The cables of a robot's forearm run through a hollow reducer whose input shaft spins round them. They need a lining that turns with the forearm. Distances are from the reducer's output face, positive towards the forearm.

- Reducer and pulley: 20 mm bore from −49 to 0; the input turns at up to 4,000 rpm.
- A belt and a motor plate lie close by, as far back as −59. The cables must be kept off them too.
- Forearm: screwed onto the output face. It has a recess 26 across, 2 deep at its outer rim and 2.5 inside, then a 20 mm bore to +7. A steel ring, 31 mm inside, lies on it up to +9.
- Cable bundle: about 12 mm thick, greased, twisting by up to 200° each way.

Make 1,500 a year.

The bundle rubs inside and a fast shaft runs close outside, so acetal suits both: it slides well, and a brief touch does no harm. Being plain and round, the part is turned from rod.

Between a 20 mm bore and a 12 mm bundle there is little to share out. I leave a gap of 0.3 mm all round and make the wall 1.2 mm, which gives 19.4 mm outside and 17 inside. The cables keep about 2.5 mm of freedom on each side to twist in.

A collar, 25.9 mm across and 2.1 ± 0.05 thick, lies in the forearm's recess and is nipped there, without screw or pin. The recess's outer rim is 2 mm deep, so a collar of just 2 mm would get no squeeze, and the spinning shaft could drag a loose tube round. I ask the forearm's designer to hold the rim's depth to 2 ± 0.03. That gives 0.02 to 0.18 mm of squeeze; the acetal yields into the deeper part of the recess, so the forearm still seats on the output face.

The tube runs from −59 to +9. At the back it covers the belt and motor plate, 10 mm beyond the pulley. At the front it ends level with the steel ring. Both inner edges are chamfered by 0.7 mm, as the braid moves over them.

The part in CadQuery (millimetres):

```python
"""J4 sleeve. z points towards the forearm and starts at the elbow's axis; the reducer's output face lies at z = 76."""

import cadquery as cq

CLAMP_T = 2  # steel rings under the output screws of J2, J3 and J4

HOLLOW_17_FACE = 11
HOLLOW_17_BORE = 20
HOLLOW_17_COLLAR = 26
HOLLOW_FLANGE_H = 17
SLEEVE_COLLAR_H = 2.1  # 0.1 more than the recess's outer rim is deep, so that the forearm nips the collar
SLEEVE_GAP = 0.3
SLEEVE_WALL = 1.2

BULKHEAD = 48
J4_OUTPUT_Z = BULKHEAD + HOLLOW_FLANGE_H + HOLLOW_17_FACE
J4_POST_H = 20
J4_POST_Z = 39
ROOT_IN = 83
J4_SLEEVE_END = J4_POST_Z - J4_POST_H - 2  # keeps the harness off belt and motor plate


def turned(*profile):
    """A profile of points (radius, z) revolved about z."""
    return cq.Workplane("XZ").polyline(profile).close().revolve(360, (0, 0), (0, 1))


start = J4_SLEEVE_END
face = J4_OUTPUT_Z
end = ROOT_IN + CLAMP_T

outside = HOLLOW_17_BORE / 2 - SLEEVE_GAP
inside = outside - SLEEVE_WALL
collar = HOLLOW_17_COLLAR / 2 - 0.05

result = turned(
    (inside, start + 0.7),
    (inside + 0.7, start),
    (outside, start),
    (outside, face),
    (collar, face),
    (collar, face + SLEEVE_COLLAR_H),
    (outside, face + SLEEVE_COLLAR_H),
    (outside, end),
    (inside + 0.7, end),
    (inside, end - 0.7),
)
```
